- Make 30,000 a year of the lower lid of a small servo; it supports the circuit board and takes the heads of the case screws.
- Datum: middle of the servo's base, z up, lead at −x; mm.
- It meets the middle case at z 7.6, outline 32.0 x 16.2, which has a half-lap recess 0.6 high, starting 0.55 in from its outer face.
- Board 29 x 13.2 x 0.8, underside at z 2.1, with about 1 mm of components below it. Ribs from above press on its edges at x −10.5 and 0.4, beyond y ±4.9.
- Motor can, 13 across, comes down to z 3.1 at x 8.2.
- Four 1.6 screws at (±13.9, ±6.0), heads 2.6 x 0.8, bearing at z 2.1. The middle case's bosses round them end at z 8.2.
- Soft lead grommet at z 7.2: neck 4.7 x 2.6, then an inner flange 6.6 x 4.2 x 0.8. The lead may be tugged with 20 N.

A single tray-shaped moulding in PA6-GF30 does all this with a straight pull. The floor is 0.9 mm thick, which leaves 1.2 mm under the board for its components.

The board rests on pads directly below the ribs that press on it, so the clamping force passes straight through and does not bend it. Steps at the corners carry it too.

Screw bosses run up to z 8.2, level with the top of the tongue, and meet those above, so tightening compresses solid columns. The outside corners stop at z 1.3, level with the screw heads, and the foot between them is the lowest face.

A 0.6 mm tongue with a lead-in fits the half lap with 0.03 mm of play. The wall is 1.25 mm thick at the seam. The lower part of the grommet's window is cut in it, and the flange lies flat against its inner face, so a tug on the lead ends in the wall. Outside faces have 1.5 degrees of draft.

CAD program (build123d, mm):

```python
"""Bottom cover."""

import functools
import math
from build123d import *

CASE_L, CASE_W, CASE_R = 32.0, 16.2, 0.9  # at the lower seam
LOWER_SEAM = 7.6
DRAFT, COVER_DRAFT = 0.5, 1.5
RELIEF_X, RELIEF_Y, RELIEF_H, RELIEF_R, FOOT_R, COVER_EDGE = 12.4, 4.6, 1.3, 1.0, 0.8, 0.5  # the cover's four corners, and the foot between them
COVER_WALL = 1.25
FLOOR = 0.9
LAP = 0.55
LAP_PLAY = 0.03
LAP_LEAD = 0.3
LIP_H = 0.6
SCREW_X = 13.9
SCREW_Y = 6.0
BOSS_R = 1.65
SCREW_HEAD = 2.6
SCREW_CLEAR = 1.8
SCREW_SEAT = 2.1
LEAD_IN, INSIDE_R = 0.3, 0.3
FIT = 0.1
CLAMP_XS = (-10.5, 0.4)
CLAMP_Y = 4.9
PAD_L = 1.6
END_X = 8.2
MOTOR_D = 13.0
BOARD_T = 0.8
BOARD_Z = 2.1
LEAD_Z = 7.2
GROMMET_WINDOW = (4.7, 2.4)
GROMMET_FLANGE = (6.6, 4.2)
NOTCH_R = 0.5
CORNERS = [(sx * SCREW_X, sy * SCREW_Y) for sx in (-1, 1) for sy in (-1, 1)]
LIP_TOP, BOARD_TOP = LOWER_SEAM + LIP_H, BOARD_Z + BOARD_T


def outline(z, inset=0.0):
    """The case in plan, drawn in by inset."""
    with BuildSketch(Plane.XY.offset(z)) as plan:
        RectangleRounded(CASE_L - 2 * inset, CASE_W - 2 * inset, max(CASE_R - inset, 0.5))
    return plan.sketch


def room_plan(z, inset, boss=BOSS_R):
    """The room inside the walls, less the four screw bosses."""
    with BuildSketch(Plane.XY.offset(z)) as plan:
        Rectangle(CASE_L - 2 * inset, CASE_W - 2 * inset)
        with GridLocations(2 * (SCREW_X - boss + 5), 2 * (SCREW_Y - boss + 5), 2, 2):
            RectangleRounded(10, 10, boss, mode=Mode.SUBTRACT)
        fillet(plan.vertices().filter_by(lambda v: abs(v.X) > CASE_L / 2 - inset - 0.01 or abs(v.Y) > CASE_W / 2 - inset - 0.01), 1.5 * INSIDE_R)
    return plan.sketch


def drafted(plan, start, end, angle=DRAFT, edge=INSIDE_R):
    """A plan at start, drawn in by the draft toward end, where its edge is rounded."""
    way = (0, 0, math.copysign(1, end - start))
    with BuildPart() as p:
        extrude(plan, abs(end - start), dir=way)
        draft(p.faces().filter_by(Plane.XY, reverse=True), Plane((0, 0, start), z_dir=way), angle)
        if edge:
            fillet(at_level(p.part, end), edge)
    return p.part


def tongue(z, inset, height):
    """The inner half of a seam's lap, with its lead-in."""
    with BuildPart() as p:
        extrude(outline(z, inset), height)
        chamfer(at_level(p.part, z + height), LAP_LEAD)
    return p.part


def discs(z, d, *places):
    with BuildSketch(Plane.XY.offset(z)) as plan:
        with Locations(*places):
            Circle(d / 2)
    return plan.sketch


def turned(points, x=0.0, y=0.0):
    """A solid of revolution about an upright axis, from its (diameter, z) corners."""
    with BuildPart() as p:
        with BuildSketch(Plane.XZ):
            Polygon(*[(d / 2, z) for d, z in points], align=None)
        revolve(axis=Axis.Z)
    return Pos(x, y) * p.part


def seat(d, mouth, floor, x=0.0, y=0.0, lead=LEAD_IN, taper=0.0):
    """The room of a round seat or bore with a lead-in at its mouth."""
    way = math.copysign(lead, floor - mouth)
    end = d - 2 * abs(floor - mouth) * math.tan(math.radians(taper))
    return turned([(0, mouth), (d + 2 * lead, mouth), (d, mouth + way), (end, floor), (0, floor)], x, y)


def at_level(shape, z):
    """The edges that lie flat at a height."""
    return shape.edges().filter_by(lambda e: abs(e.bounding_box().min.Z - z) < 1e-3 and abs(e.bounding_box().max.Z - z) < 1e-3)


def grommet_notch(up):
    """Half of the grommet's window, in the wall above (up = 1) or below the lower seam, and the room behind it, which trims the wall's inner face flat for the flange."""
    with BuildPart() as p:
        for x, length, (w, h) in ((-CASE_L / 2 - 1, 1 + COVER_WALL, GROMMET_WINDOW), (-CASE_L / 2 + COVER_WALL, 1, GROMMET_FLANGE)):
            with BuildSketch(Plane.YZ.offset(x)):
                with Locations((0, LEAD_Z - up * 2)):
                    RectangleRounded(w, h + 4, NOTCH_R)
            extrude(amount=length)
    return p.part


@functools.cache
def cover_skin():
    with BuildSketch(Plane.XY.offset(LOWER_SEAM)) as foot:
        Rectangle(CASE_L, CASE_W)
        with GridLocations(2 * RELIEF_X + 10, 2 * RELIEF_Y + 10, 2, 2):
            RectangleRounded(10, 10, RELIEF_R, mode=Mode.SUBTRACT)
        fillet(foot.vertices().filter_by(lambda v: abs(v.X) > CASE_L / 2 - 0.01 or abs(v.Y) > CASE_W / 2 - 0.01), FOOT_R)
    with BuildPart() as p:
        add(drafted(outline(LOWER_SEAM), LOWER_SEAM, RELIEF_H, COVER_DRAFT, COVER_EDGE))
        add(drafted(foot.sketch, LOWER_SEAM, 0, COVER_DRAFT, COVER_EDGE))
    return p.part


with BuildPart() as p:
    add(cover_skin())
    add(tongue(LOWER_SEAM, LAP + LAP_PLAY, LIP_H))
    # the board lies on a step at each corner, and on a pad under each of the middle case's ribs
    add(drafted(room_plan(LIP_TOP, COVER_WALL), LIP_TOP, BOARD_Z, edge=0), mode=Mode.SUBTRACT)
    add(drafted(room_plan(BOARD_Z, COVER_WALL + 0.1, BOSS_R + 0.8), BOARD_Z, FLOOR), mode=Mode.SUBTRACT)
    with BuildSketch(Plane.XY.offset(FLOOR)):
        with Locations(*[(x, 0) for x in CLAMP_XS]):
            Rectangle(PAD_L, CASE_W - COVER_WALL)
        with Locations((CLAMP_XS[0], 0)):
            Rectangle(PAD_L, CASE_W - COVER_WALL, align=(Align.MAX, Align.CENTER))
        Rectangle(CASE_L, 2 * CLAMP_Y, mode=Mode.SUBTRACT)
    extrude(amount=BOARD_Z - FLOOR)
    add(grommet_notch(-1), mode=Mode.SUBTRACT)
    add(seat(MOTOR_D + 3 * FIT, LIP_TOP, BOARD_TOP, END_X, lead=FIT, taper=DRAFT), mode=Mode.SUBTRACT)
    extrude(discs(0, SCREW_CLEAR, *CORNERS), LIP_TOP, mode=Mode.SUBTRACT)
    extrude(discs(0, SCREW_HEAD + 2 * FIT, *CORNERS), SCREW_SEAT, mode=Mode.SUBTRACT)

result = p.part
```
